Five small motors in a robot vacuum each need this gear on their knurled 2 mm shaft, which ends 6.8 mm from the motor's face. It drives a 46-tooth wheel of module 0.6 and profile shift −0.3, 17.4 mm away, whose teeth lie 2.5 to 6.5 mm from that face. At 300,000 a year it runs at up to 8,800 rpm, dry, and must pass 48 N mm when the main brush jams.

A centre distance of 17.4 mm at module 0.6 makes 58 teeth in all, so this gear has 12. With so few, a standard tooth would be undercut; a shift of +0.3 prevents that, and the wheel's −0.3 keeps the distance.

The bore is 1.92 mm, so the shaft stretches it by 4%. Plain PA6 takes that, while a glass-filled grade breaks at about 3%. Some 2 mm of plastic remains between bore and tooth root.

The bore is blind and 4.5 mm deep: the gear is pressed on until the shaft meets its floor, which sets it 2.3 mm from the motor without a gauge. The teeth are 4.3 mm wide and overlap the wheel on both sides. The closed end takes the mould's gate on the axis, so the gear fills evenly and stays round.

In a jam the tooth force is 48 / 3.6 = 13 N, about 18 MPa at the root.

The model, in build123d:

```python
"""Pinion. Its open end is at z = 0, 2.3 mm from the motor's face, and z runs away from the motor."""

import functools
from math import acos, cos, degrees, radians, sin, tan
from build123d import *

DRAFT = 0.6
TIGHT = 0.04
GEAR_M, GEAR_SHIFT, BACKLASH, GEAR_W = 0.6, 0.3, 0.14, 4
PINION_TEETH = 12
WHEEL_TEETH = 46


def polar(r, angle, x=0, y=0):
    return x + r * cos(radians(angle)), y + r * sin(radians(angle))


def discs(d, *places):
    with BuildSketch() as sketch:
        with Locations(*(places or [(0, 0)])):
            Circle(d / 2)
    return sketch.sketch


def prism(sketches, start, end, lean=DRAFT, along="z"):
    """Sketches extruded from start to end, their sides leaning in by lean. Along x a sketch lies in (y, z), along y in (x, z)."""
    plane, sign = {"z": (Plane.XY, 1), "x": (Plane.YZ, 1), "y": (Plane.XZ, -1)}[along]
    base, solids = plane.offset(sign * start), []
    way = plane.z_dir * sign * (end - start)
    for sketch in sketches if isinstance(sketches, list) else [sketches]:
        for face in sketch.faces():
            solid = Solid.extrude(base * face, way)
            if lean:
                flanks = [f for f in solid.faces() if abs(f.normal_at().dot(plane.z_dir)) < 0.5]
                solid = solid.draft(flanks, Plane(base.origin, z_dir=way), lean)
            solids.append(solid)
    return solids


def pad(sketches, start, end, lean=DRAFT, along="z"):
    add(prism(sketches, start, end, lean, along))


def pocket(sketches, start, end, lean=DRAFT, along="z"):
    add(prism(sketches, start, end, lean, along), mode=Mode.SUBTRACT)


def holes(d, places, start, end, along="z"):
    pocket(discs(d, *places), start, end, 0, along)


def seats(d, places, mouth, end):
    """Bores for a press fit, each with a lead-in."""
    holes(d, places, mouth, end)
    pocket(discs(d + 0.5, *places), mouth, mouth + (0.35 if end > mouth else -0.35), 40)


@functools.cache
def teeth(count):
    """Involute teeth. A pinion has a tooth on its x axis and a wheel has a gap there."""
    shift, phase = (-GEAR_SHIFT, 180 / count) if count == WHEEL_TEETH else (GEAR_SHIFT, 0)
    pitch, pressure = GEAR_M * count / 2, radians(20)
    base, root, tip = pitch * cos(pressure), pitch + GEAR_M * (shift - 1.25), pitch + GEAR_M * (shift + 1)
    involute = lambda a: tan(a) - a
    thick = GEAR_M * (radians(90) + 2 * shift * tan(pressure)) - BACKLASH / 2
    half = lambda r: degrees(thick / 2 / pitch + involute(pressure) - involute(acos(min(base / r, 1))))
    start = max(base, root + 0.15)
    middle = start + 0.4 * (tip - start)
    edges = []
    for k in range(count):
        at = lambda r, way, n=k: Vector(polar(r, phase + 360 * n / count + way * half(r)))
        edges += [Edge.make_line(at(root, -1), at(start, -1)), Edge.make_three_point_arc(at(start, -1), at(middle, -1), at(tip, -1)), Edge.make_line(at(tip, -1), at(tip, 1))]
        edges += [Edge.make_three_point_arc(at(tip, 1), at(middle, 1), at(start, 1)), Edge.make_line(at(start, 1), at(root, 1)), Edge.make_line(at(root, 1), at(root, -1, k + 1))]
    return Face(Wire(edges))


with BuildPart() as part:
    pad(teeth(PINION_TEETH), 0, GEAR_W + 0.3, 0)
    pad(discs(4.4), GEAR_W + 0.3, 5.6)
    seats(2 - 2 * TIGHT, [(0, 0)], 0, 4.5)  # the shaft stops on the bore's floor

result = part.part
```
